- In a small refrigeration coil, this part carries R134a through the fins and back again.
- Fins: 76 aluminium plates, 0.15 mm thick, over a length of 210 mm, with collared 8.1 mm holes. The two passes are 30 mm apart.
- A 1.9 mm steel end plate stands at each end of the fins, with holes of the same size. The plates' outer faces are 214 mm apart. The tubes carry the fins between them.
- On one side both passes end open, 13 mm beyond the end plate. Connecting tubes of 6.35 mm outside diameter are brazed 8 mm deep into them.
- Pressure reaches 16 bar. Heat must pass well from tube to fin.
- Some of the coils run wet with condensate.
- Three per coil and two coils per machine make 2,400 a year.

Bending one copper tube into a U turns the refrigerant round without a brazed joint at the far end. The 30 mm between passes fixes the bend at 15 mm radius.

The tube is 7.94 mm outside, so it slides through the 8.1 mm holes. It is then expanded to 8.14 mm, which presses it into every collar; a loose tube would leave an air gap and cool poorly.

Just outside each end plate the tube swells to an 8.8 mm bead. That is larger than the hole, so plates and fins cannot creep along the tube.

Beyond the bead, 8.5 mm at each open end keeps its stock size. Its 6.44 mm bore takes the 6.35 mm connecting tube with a gap of about 0.04 mm all round, which draws in the brazing metal.

The wall is 0.75 mm and thins to about 0.66 mm at the bead. At 16 bar the stress there is 1.6 × 7.48 / (2 × 0.66) = 9 MPa, low even for soft copper.

CAD program (CadQuery, mm):

```python
"""Hairpin. It slides in at its stock size, and is then expanded into the fins, with a bead outside each end plate."""

from math import sqrt
import cadquery as cq

PANEL_T = 1.9
FIN_T = 0.15
FIN_PITCH = 2.8
FIN_COUNT = 76
FIN_HALF = ((FIN_COUNT - 1) * FIN_PITCH + FIN_T) / 2
TUBE_D, TUBE_WALL, TUBE_PITCH, TUBE_END = 7.938, 0.75, 30, 120
EXPANDED_D = 8.14
BEAD_D = 8.8

plate = FIN_HALF + PANEL_T
bend_r = TUBE_PITCH / 2
bend_x = TUBE_END + 8 - bend_r

# corners (x, radius) of a straight leg
outside = [
    (-TUBE_END, TUBE_D / 2),
    (-plate - 4.5, TUBE_D / 2),
    (-plate - 2, BEAD_D / 2),
    (-plate, EXPANDED_D / 2),
    (plate, EXPANDED_D / 2),
    (plate + 2, BEAD_D / 2),
    (plate + 4.5, TUBE_D / 2),
    (bend_x, TUBE_D / 2),
]
inside = [(x, sqrt(r ** 2 - TUBE_WALL * (TUBE_D - TUBE_WALL))) for x, r in outside]

leg = cq.Workplane("XZ").polyline(outside + inside[::-1]).close().revolve(360, (0, 0), (1, 0))

bend_path = (
    cq.Workplane("XZ")
    .moveTo(bend_x, -bend_r)
    .threePointArc((bend_x + bend_r, 0), (bend_x, bend_r))
)
bend = (
    cq.Workplane("YZ", origin=(bend_x, 0, -bend_r))
    .circle(TUBE_D / 2)
    .circle(TUBE_D / 2 - TUBE_WALL)
    .sweep(bend_path)
)

result = (
    bend
    .union(leg.translate((0, 0, -TUBE_PITCH / 2)))
    .union(leg.translate((0, 0, TUBE_PITCH / 2)))
)
```
